Outer plate of a rubber track's frame, on the side with the controls. Origin at the drive axle; X runs to the idler, Z up.

- Drive bearing boss: 76 mm spigot at the origin.
- Idler axle: 25 mm, nominally at X 1012, adjustable 12 mm inward and 8 mm outward. Its tension block has M8 screws at X 882 and 906.
- Outrigger hinge at X 979: M6 screws at X ±24.5 from it, Z ±31 and ±64; 12 mm dowels at Z ±64, each loaded with 12.7 kN along X.
- Sensor lead, 2.5 mm, through at X 894, Z −12.
- Stop button, 22 mm, at X 600, Z 18.
- Hexagon key access at X 297 and 333, Z 28.
- The belt's back runs 92 mm from the axles; allow 8 mm for a step's edge pressing it in, and the plate must not touch the step.
- 200 a year, outdoors.

Everything here is an outline and holes in one plane, so it is laser-cut from 5 mm S355 and stays flat.

The dowels settle the thickness: 12.7 kN on 12 × 5 mm is 212 MPa, below the steel's 355. At 3 mm it would be 353 MPa, with nothing left.

The outline is a long slot shape with 82 mm end radii, 1,176 × 164 mm overall. That leaves 2 mm to a step's edge when the belt is pressed in fully.

The boss gets a 76.4 mm hole, and the axle a slot of 45.4 × 25.4 mm for its 20 mm of travel. The hinge's M6 threads are cut in the plate, since nuts behind it would stand in the track's space. Its two dowel holes are laser-cut 0.3 mm small and reamed to 12 mm, to slide closely over the dowels, as a laser alone doesn't hold that fit. Clear holes of 9 mm take the block's screws, 8 mm the lead and the keys, and 22.3 mm the stop button.

The part in CadQuery (millimetres):

```python
"""Far side plate. Origin at the drive axle; X runs to the idler, Y down (the brief's Z is -Y), Z outward from the track."""

import cadquery as cq

AXLE_Z = 102
WHEELBASE = 1012
SLACKEN, TIGHTEN = 12, 8  # travel of the idlers
SLOT_W = 25.4
BLOCK_SCREWS_X = (882, 906)
PLATE_T = 5
PLATE_R = 82
BOSS_PILOT = 76
HINGE_X = 979
KNUCKLE_SCREW_X = 24.5
KNUCKLE_SCREWS_Z = (31, 64)
KNUCKLE_DOWEL = (12, 16)
KNUCKLE_DOWEL_Z = 64
STOP_AT = (600, 120)
STOP_HOLE = 22.3
RELEASE_AT = (315, 130)
RELEASE_PITCH = 18
NEEDLE_KEY_HOLE = 8
ARM_GROOVE_END = (894, 12)
ARM_LEAD_HOLE = 8
CLEAR = {3: 3.2, 4: 4.5, 5: 5.5, 6: 6.6, 8: 9, 10: 11, 12: 13.5}
SIDES = (-1, 1)
SLOT_X, SLOT_L = WHEELBASE + (TIGHTEN - SLACKEN) / 2, TIGHTEN + SLACKEN
KNUCKLE_HOLES = [(s * KNUCKLE_SCREW_X, z) for s in SIDES for z in KNUCKLE_SCREWS_Z]
NEEDLES = [(RELEASE_AT[0] + s * RELEASE_PITCH, RELEASE_AT[1]) for s in SIDES]


def make_side_plate():
    return (
        cq.Workplane("XY")
        .pushPoints([(WHEELBASE / 2, 0)])
        .slot2D(WHEELBASE + 2 * PLATE_R, 2 * PLATE_R)
        .pushPoints([(SLOT_X, 0)])
        .slot2D(SLOT_L + SLOT_W, SLOT_W)
        .extrude(PLATE_T)
        .faces(">Z")
        .workplane(origin=(0, 0, 0))
        .pushPoints([(0, 0)])
        .hole(BOSS_PILOT + 2 * 0.2)
        .pushPoints([(x, 0) for x in BLOCK_SCREWS_X])
        .hole(CLEAR[8])
        .pushPoints([(HINGE_X + x, s * z) for x, z in KNUCKLE_HOLES for s in SIDES])
        .hole(6)
        .pushPoints([(HINGE_X, s * KNUCKLE_DOWEL_Z) for s in SIDES])
        .hole(KNUCKLE_DOWEL[0])
        .pushPoints([ARM_GROOVE_END])
        .hole(ARM_LEAD_HOLE)
    )


plate = (
    make_side_plate()
    .faces(">Z")
    .workplane(origin=(0, 0, 0))
    .pushPoints([(STOP_AT[0], AXLE_Z - STOP_AT[1])])
    .hole(STOP_HOLE)
    .pushPoints([(x, AXLE_Z - z) for x, z in NEEDLES])
    .hole(NEEDLE_KEY_HOLE)
)

result = plate
```
